A moulded nylon wheel needs a metal core that takes its drive and its bolt. Please design that core; the nylon is moulded round it.

Take the core's inboard face as zero. It seats there on a 17 mm shaft shoulder. The shaft goes on as a hexagon, 13.9 mm across flats and 21.5 mm long, with an M6 thread in its end. The nylon hub surrounds the core from 0 to 30. Beyond that, 3 mm of wheel web and 3 mm of a separate trim cover lie over it, up to 36, where an 18 mm washer and the bolt's head sit. The bolt's clamping must not depend on plastic. The nylon hub can take a core up to 30 mm across.

Torque peaks at 25 N m in both directions, and side loads pull the wheel along its axis. The wheel runs in rain and wet sand. 1,000 a year.

Torque has to pass from steel to nylon without slip, so the outside stays a hexagon, 25.4 mm across flats, sawn from bar. Its corners are turned off at 28.5 mm, because sharp ones would start cracks in the nylon. Spread over six flats and 25 mm of length, 25 N m gives a peak pressure of about 12 MPa. A groove 5 mm wide fills with nylon and locks the core endwise.

A 12 mm spigot passes web and cover and ends at 36, so the washer bears on steel and the bolt's clamping runs straight to the shaft's shoulder.

Inside is a 14 mm hexagon socket, 22 deep. It is blind, so a rotary broach cuts it, and the drilled hole runs 2 mm deeper to give the chips room. Those 2 mm hold about 310 mm³, but the hexagon's corners make 350 mm³ of solid chip, so the broach is drawn out half way and the chips are drilled away before it goes on. A 6.6 mm hole lets the bolt through. Free-cutting steel suits all this turning and broaching, and zinc plating guards it against damp.

The model, in build123d:

```python
"""Hub insert. z runs outboard along the wheel's axis; the core's inboard face, the brief's zero, lies at z = 8."""

import math
from build123d import *

WALL = 3
LEAST_DRAFT = 0.6
HUB_AF, HUB_Z0, HUB_Z1, SHAFT_AF = 25.4, 8, 38, 14  # steel hexagon insert
HUB_TURNED_D = 28.5  # its corners are turned off, so that they start no crack in the nylon
HUB_SOCKET = 22
HUB_SPIGOT_D = 12
DISH_Z = HUB_Z1 + 2 * WALL
CUT, KEEP = Mode.SUBTRACT, Mode.INTERSECT


def sin(degrees):
    return math.sin(math.radians(degrees))


def cos(degrees):
    return math.cos(math.radians(degrees))


def tan(degrees):
    return math.tan(math.radians(degrees))


def circle_of(radius, count, start=0):
    return [(radius * cos(start + k * 360 / count), radius * sin(start + k * 360 / count)) for k in range(count)]


def oblong(x0, x1, y0, y1, r=0):
    return [(x0, y0, r), (x1, y0, r), (x1, y1, r), (x0, y1, r)]


def bends(corners, inset=0):
    """For each corner (x, y, radius) of an anticlockwise plan moved in by inset: its apex, radius, and the start, middle and end of its arc."""
    found = []
    for before, here, after in zip(corners[-1:] + corners[:-1], corners, corners[1:] + corners[:1]):
        point = Vector(*here[:2])
        come, go = (point - Vector(*before[:2])).normalized(), (Vector(*after[:2]) - point).normalized()
        turn = math.atan2(come.cross(go).Z, come.dot(go))
        side, left = math.copysign(1, turn), Vector(-come.Y, come.X)
        apex = point + (left + Vector(-go.Y, go.X)) * (inset / (1 + come.dot(go)))
        radius = max(here[2] - inset * side, 0.3) if len(here) > 2 and here[2] else 0
        reach = radius * math.tan(abs(turn) / 2)
        centre = apex - come * reach + left * radius * side
        middle = centre + (apex - centre).normalized() * radius if radius else apex
        found.append((apex, radius, apex - come * reach, middle, apex + go * reach))
    return found


def plan(corners, z=0, inset=0):
    """A sketch at height z: straight sides between rounded corners."""
    arcs, edges = bends(corners, inset), []
    for (_, radius, start, middle, end), following in zip(arcs, arcs[1:] + arcs[:1]):
        if radius:
            edges.append(Edge.make_three_point_arc(start, middle, end))
        edges.append(Edge.make_line(end, following[2]))
    return Face(Wire(edges)).moved(Location((0, 0, z)))


def section(points):
    """A sketch in the XZ plane, to revolve about Z: (radius, z) or (radius, z, corner radius)."""
    return plan(points).moved(Location(Plane.XZ))


def groove(r, z0, z1):
    """Cuts a groove down to that radius in the piece being built."""
    revolve(section(oblong(r, r + 6, z0, z1)), Axis.Z, mode=CUT)


def peg(x, y, z0, z1, d, draft=LEAST_DRAFT):
    """A boss or core pin of diameter d at z0, narrowing toward z1."""
    at = Plane((x, y, z0), z_dir=(0, 0, z1 - z0))
    if draft:
        return Solid.make_cone(d / 2, d / 2 - abs(z1 - z0) * tan(draft), abs(z1 - z0), at)
    return Solid.make_cylinder(d / 2, abs(z1 - z0), at)


def pin(x, y, z0, z1, d):
    return peg(x, y, z0, z1, d, 0)


def hexagon(across_flats):
    return [(x, y, 0) for x, y in circle_of(across_flats / 2 / cos(30), 6)]


HUB_GROOVE = (HUB_AF / 2 - 0.7, 21, 26)  # the plastic fills it and holds the insert endwise
HUB_SPIGOT = [(HUB_SPIGOT_D / 2 + 0.5, HUB_Z1), (HUB_SPIGOT_D / 2, HUB_Z1 + 0.5), (HUB_SPIGOT_D / 2, DISH_Z - 0.4), (HUB_SPIGOT_D / 2 - 0.4, DISH_Z)]
HUB_RELIEF_Z = HUB_Z0 + HUB_SOCKET + 2


def hub_insert_outside():
    with BuildPart() as insert:
        extrude(plan(hexagon(HUB_AF), HUB_Z0), HUB_Z1 - HUB_Z0)
        add(pin(0, 0, HUB_Z0, HUB_Z1, HUB_TURNED_D), mode=KEEP)
        revolve(section([(0, HUB_Z1), *HUB_SPIGOT, (0, DISH_Z)]), Axis.Z)
        groove(*HUB_GROOVE)
    return insert.part


outside = hub_insert_outside()
with BuildPart() as insert:
    add(outside)
    extrude(plan(hexagon(SHAFT_AF), HUB_Z0), HUB_SOCKET, mode=CUT)
    add(pin(0, 0, HUB_Z0, HUB_RELIEF_Z, SHAFT_AF - 0.01), mode=CUT)
    with Locations((0, 0, DISH_Z)):
        Hole(3.3, DISH_Z)

result = insert.part
```
